In a robot's forearm joint, a reducer turns a shaft and a separate bearing carries the forearm. This part takes torque from one to the other. The two may be 0.1 mm out of line along the axis, and that must not load their bearings with more than 150 N.

- Shaft end: 36 mm diameter, ten M4 threads on a 28 mm circle.
- Forearm flange, nominally level with it: eight M4 threads on an 80 mm circle. Inside 70 mm diameter its face is 1 mm lower.
- Everything lies within an 89 mm bore.
- A 10 mm cable liner with a bell mouth comes through the middle.
- Torque: 34 N m rated, 74 N m peak, both ways, without play.
- Dry and enclosed.
- 200 a year.

A coupling that is stiff in twist and soft along the axis can be one flat, thin disc. I cut it by laser from 0.5 mm hard strip of 301 stainless steel, 88 mm across, which fits the 89 mm bore.

The disc is free to bend between the 36 mm shaft end and the 70 mm edge of the flange's relief. As a clamped ring of that size it gives about 1 mm to 1 kN, so 0.1 mm of error loads the bearings with about 100 N.

In twist, the highest shear is at the shaft's edge: 74,000 / (2π x 18² x 0.5) = 73 MPa, which is low for spring steel. Friction under the screws carries the torque without play. The inner ring is the weaker: ten screws at 5 kN give 10 x 5 x 0.15 x 14 = 105 N m.

All screw holes are 4.5 mm, so the disc finds its own centre before the screws are tightened. A 14 mm hole clears the liner.

CAD program (CadQuery, mm):

```python
"""Flex plate."""

import math
import cadquery as cq

CLEARANCE = {3: 3.4, 4: 4.5, 5: 5.5, 6: 6.6, 8: 9, 10: 11, 12: 13.5}


def circle(pcd, count, start=0):
    turns = [math.radians(start + 360 * k / count) for k in range(count)]
    return [(pcd / 2 * math.cos(t), pcd / 2 * math.sin(t)) for t in turns]


FLEX_D = 88
FLEX_BORE = 14
FLEX_T = 0.5
FLEX_INNER_SPOTS, FLEX_OUTER_SPOTS = circle(28, 10), circle(80, 8, 22.5)

result = (
    cq.Workplane("XY")
    .circle(FLEX_D / 2)
    .circle(FLEX_BORE / 2)
    .pushPoints(FLEX_INNER_SPOTS + FLEX_OUTER_SPOTS)
    .circle(CLEARANCE[4] / 2)
    .extrude(FLEX_T)
)
```
